Design the bladed half of a window robot's suction impeller: 2.2 kPa at 20,000 rpm from about 0.0105 N m, turning clockwise seen from the motor. Air comes in along the axis from the glass side.

Heights are above the glass. The hub is a knurled brass bush, 5 mm outside, from 13 to 22.5, with a groove 4.2 mm in diameter from 16.8 to 18.1. Your part must grip it for good.

A separate shroud closes the blades. Its flat face lies at 12.7, its eye is 24 mm across, and it will have grooves 0.4 mm deep to receive your blade ends for welding.

Room: bracket legs stand outside a radius of 32.7. The bracket's face is at 23, but screw heads between radii 8 and 13 come down to 20.9. The finished rotor is balanced to G6.3 by notching, so leave stock for it. 50,000 a year.

Tip speed makes the pressure, so the disc uses most of the room: 62 mm across, or 65 m/s at the rim. Spinning alone stresses a ring there by density times speed squared, about 6.5 MPa. Glass-filled PBT takes that easily and stays stiff.

It is moulded round the bush. Plastic fills the knurl and the groove, which hold it against turning and sliding. A 9 mm boss surrounds the bush from 14 to 21 mm.

The back disc is 1.4 mm thick and ends at 20 mm, 0.9 mm under the screw heads. Nine blades, 1.3 mm thick at the root, sweep backward from radius 14 to about 30. They end at 12.3 mm, on the floor of the shroud's grooves.

Beyond the blades a rim of about 1 mm is left for balancing notches. Three pin gates on the boss fill the disc evenly, which keeps the first imbalance small.

CAD program (build123d, mm):

```python
"""Impeller."""

from math import cos, radians, sin, tan
from build123d import *

DRAFT = 1.0
CHAMBER_Z = 23.0
IMPELLER_R, SHROUD_Z, BACK_Z, DISC_T, BLADE_SEAT = 31.0, 11.3, 18.6, 1.4, 0.4
BLADES, BLADE_T, BLADE_ARC = 9, 1.3, [(14.0, 0), (22.0, 26), (29.2, 41)]  # radius and angle; the rims beyond the blades are stock for balancing
IMPELLER_BOSS = 9.0
IMPELLER_BOSS_Z = (14.0, 21.0)
WAVE_WASHER = (5.0, 3.2, 0.5)  # outside, bore, height as fitted
BUSH_D = 5.0
BUSH_Z = (13.0, CHAMBER_Z - WAVE_WASHER[2])
BUSH_GROOVE = (4.2, 16.8, 1.3)  # diameter, lower edge, width


def polar(radius, angle):
    return radius * cos(radians(angle)), radius * sin(radians(angle))


def drafted(sketch, z0, z1, draft=DRAFT):
    """The sketch at z0, extruded to z1 and narrowing on the way."""
    faces, rise = [face if face.normal_at().Z > 0 else -face for face in sketch.faces()], (0, 0, abs(z1 - z0))
    prisms = Part([Solid.extrude_taper(face, rise, draft) if draft else Solid.extrude(face, rise) for face in faces])
    return Pos(0, 0, z0) * (prisms if z1 > z0 else prisms.mirror(Plane.XY))


def pad(sketch, z0, z1, draft=DRAFT):
    add(drafted(sketch, z0, z1, draft))


def boss(diameter, z0, z1, places=((0, 0),), draft=DRAFT, lead=0.0):
    """Round bosses or pegs that stand on z0, with a lead-in at their tips."""
    way, r = (1 if z1 > z0 else -1), diameter / 2
    tip_r = r - abs(z1 - z0) * tan(radians(draft))
    tip = [(tip_r, z1 - way * lead), (tip_r - lead, z1)] if lead else [(tip_r, z1)]
    peg = turned([(0, z0), (r, z0), *tip, (0, z1)])
    with Locations(*places):
        add(peg)


def turned(profile):
    """A solid of revolution about z from (radius, z) corners."""
    with BuildPart() as solid:
        with BuildSketch(Plane.XZ):
            Polygon(*profile, align=None)
        revolve(axis=Axis.Z)
    return solid.part


def vanes(arc, thickness, count):
    with BuildSketch() as outline:
        with BuildLine(mode=Mode.PRIVATE):
            spine = ThreePointArc(*[polar(*p) for p in arc])
        with PolarLocations(0, count):
            SlotArc(spine, thickness)
    return outline.sketch


def bush_body():
    r, (low, high), (groove_d, groove_z, groove_w) = BUSH_D / 2, BUSH_Z, BUSH_GROOVE
    return turned([(0, low), (r, low), (r, groove_z), (groove_d / 2, groove_z), (groove_d / 2, groove_z + groove_w), (r, groove_z + groove_w), (r, high), (0, high)])


with BuildPart() as impeller:
    boss(2 * IMPELLER_R, BACK_Z, BACK_Z + DISC_T)
    pad(vanes(BLADE_ARC, BLADE_T, BLADES), BACK_Z, SHROUD_Z + DISC_T - BLADE_SEAT)
    for z in IMPELLER_BOSS_Z:
        boss(IMPELLER_BOSS, BACK_Z, z, draft=4)
    add(bush_body(), mode=Mode.SUBTRACT)

result = impeller.part
```
